Each of a drone's two battery packs is a plastic tub, 117 by 78 mm at its mouth with 1.6 mm walls, and this part closes it and also carries the pack in the aircraft. The pack stands on edge and slides in lengthwise between an upper and a lower groove, each 3.3 mm wide and 87 mm apart from floor to floor; the grooves' outer walls stand up to 4 mm high and must miss the tub. One pack has to fit either side of the aircraft, turned over. It weighs 0.89 kg, may see 3 g on landing, and must not feed a fire; 20,000 lids a year.

The lid is both cover and runner, so its own long edges slide in the grooves and no separate rails are needed. It is a plate 117 by 86.6 mm and 3 mm thick: 0.3 mm of play across the groove and 0.4 mm in height. The edges stand 4.3 mm beyond the tub, which clears the 4 mm groove walls.

The outline is the same top and bottom, so one pack serves both sides. In a 3 g landing the lower edge bears 0.89 × 9.81 × 3 = 26 N along 117 mm, which is little for plastic.

It is moulded in flame-retardant PC-ABS, like the tub, so that the two can be welded and the pack needs no screws or seal. Two tongues, 1.5 mm high, fit just inside the tub's long walls with 0.1 mm to spare and locate it across its width for welding. Lengthwise they leave it about 4 mm free each way, so the welding nest must hold the ends of tub and lid flush. The weld is made by ultrasound, which needs a ridge that melts first: on a flat face the weld would be weak and patchy. So a pointed ridge, 0.4 mm high and 0.5 mm wide at its foot, runs round the inner face along the middle of the tub's 1.6 mm wall. At the front it also crosses the notch that the tub has for its contacts. There it welds nothing and stays 0.6 mm clear of the contact block, and the lid can be welded on either way round. A shallow recess in the outer face thins the middle to 2 mm.

The model, in FreeCAD:

```python
"""Battery lid."""

import math

import FreeCAD as App
import Part
from FreeCAD import Vector


def corners_of(x, y):
    return [(x, y), (-x, y), (-x, -y), (x, -y)]


SKIN = 1.6  # the tub's wall
PACK_FRONT = -23
PACK_REAR = 94
PACK_L = PACK_REAR - PACK_FRONT
PACK_H = 78
LID_H = 86.6
LID_T = 3
TUB_CORNER = 9  # outside, at the tub's mouth
RIDGE_W = 0.5  # at its foot
RIDGE_H = 0.4


def outline(length, width, radius, z=0):
    arcs = []
    for i, (x, y) in enumerate(corners_of(length / 2 - radius, width / 2 - radius)):
        arcs.append(Part.makeCircle(radius, Vector(x, y, z), Vector(0, 0, 1), 90 * i, 90 * i + 90))
    edges = []
    for arc, following in zip(arcs, arcs[1:] + arcs[:1]):
        edges += [arc, Part.makeLine(arc.Vertexes[-1].Point, following.Vertexes[0].Point)]
    return Part.Wire(edges)


def tapered_pad(length, width, radius, z, height, taper):
    inset = height * math.tan(math.radians(taper))
    foot = outline(length, width, radius, z)
    top = outline(length - 2 * inset, width - 2 * inset, radius - inset, z + height)
    return Part.makeLoft([foot, top], True, True)


lid = Part.Face(outline(PACK_L, LID_H, 4)).extrude(Vector(0, 0, LID_T))
lid = lid.cut(tapered_pad(PACK_L - 16, PACK_H - 14, 6, 0, 1, 45))

# the ridge that melts first in welding, along the middle of the tub's wall
ridge_outside, ridge_inside = [
    tapered_pad(PACK_L - SKIN + grow, PACK_H - SKIN + grow, TUB_CORNER + (grow - SKIN) / 2, LID_T, RIDGE_H, taper)
    for grow, taper in ((RIDGE_W, 30), (-RIDGE_W, -30))
]
additions = [ridge_outside.cut(ridge_inside)]

for side in (-1, 1):  # tongues that locate the case for welding
    y = side * (PACK_H / 2 - SKIN - 0.7)
    additions.append(Part.makeBox(PACK_L - 24, 1.2, 1.5, Vector(-(PACK_L - 24) / 2, y - 0.6, LID_T)))

result = lid.multiFuse(additions).removeSplitter()
Part.show(result)
```
